Two of these uprights, one at each side of a machine's welded frame, hold the steel bulkhead on which the electrical and air equipment is mounted. Each stands between a bottom and a top rail of 50.8 mm square tube, 1626.5 mm apart, and should be flush with them on both sides; from its lower end, the bulkhead is held against the middle of its rear face at 79, 814 and 1549 mm, where the plate has slots for M6 screws. Bulkhead and equipment weigh about 150 kg, shared by the two posts, in dry indoor air; the yearly number is 60.

Flush faces settle the section: the same 50.8 mm square tube as the rails, with a 3 mm wall, sawn square to 1626.5 mm and welded at both ends. Its share of the weight, 75 kg or 740 N, on about 560 mm² of steel gives 1.3 MPa. Strength is not in question.

The wall thickness matters more for the screws. Three M6 threads are tapped straight into the rear wall, where 3 mm gives three turns. Six screws share 1470 N, about 245 N each, so no welded nuts are needed. Their holes go through this wall only.

They are drilled from a template once the frame is welded, because welding would move holes made earlier. They lie on the centre line, so one post serves both sides. S235 tube welds readily, and the post is painted with the frame.

CAD program (CadQuery, mm):

```python
"""Bulkhead post. Origin: the middle of the tube, z up, +y to the rear.

The heights SKIRT_Z, ROOF_Z and BULKHEAD_SCREW_ZS count from the floor under the machine; the post's lower end is 120.8 above it.
"""

import cadquery as cq

SKIRT_Z, ROOF_Z = 70, 1800
SHEET = 1.9
TUBE, TUBE_WALL, TUBE_R = 50.8, 3, 4.5  # frame

FRAME_TOP = ROOF_Z - SHEET
BULKHEAD_SCREW_ZS = (200, 935, 1670)
LOW_Z, TOP_Z = SKIRT_Z + TUBE / 2, FRAME_TOP - TUBE / 2

long = TOP_Z - LOW_Z - TUBE
middle_z = (LOW_Z + TOP_Z) / 2

bore = (
    cq.Workplane("XY")
    .box(TUBE - 2 * TUBE_WALL, TUBE - 2 * TUBE_WALL, long)
    .edges("|Z")
    .fillet(TUBE_R - TUBE_WALL)
)
screw_holes = (
    cq.Workplane("XZ", origin=(0, TUBE / 2, 0))
    .pushPoints([(0, z - middle_z) for z in BULKHEAD_SCREW_ZS])
    .circle(6 / 2)
    .extrude(10)
)
tube = (
    cq.Workplane("XY")
    .box(TUBE, TUBE, long)
    .edges("|Z")
    .fillet(TUBE_R)
    .cut(bore)
    .cut(screw_holes)
)

result = tube
```
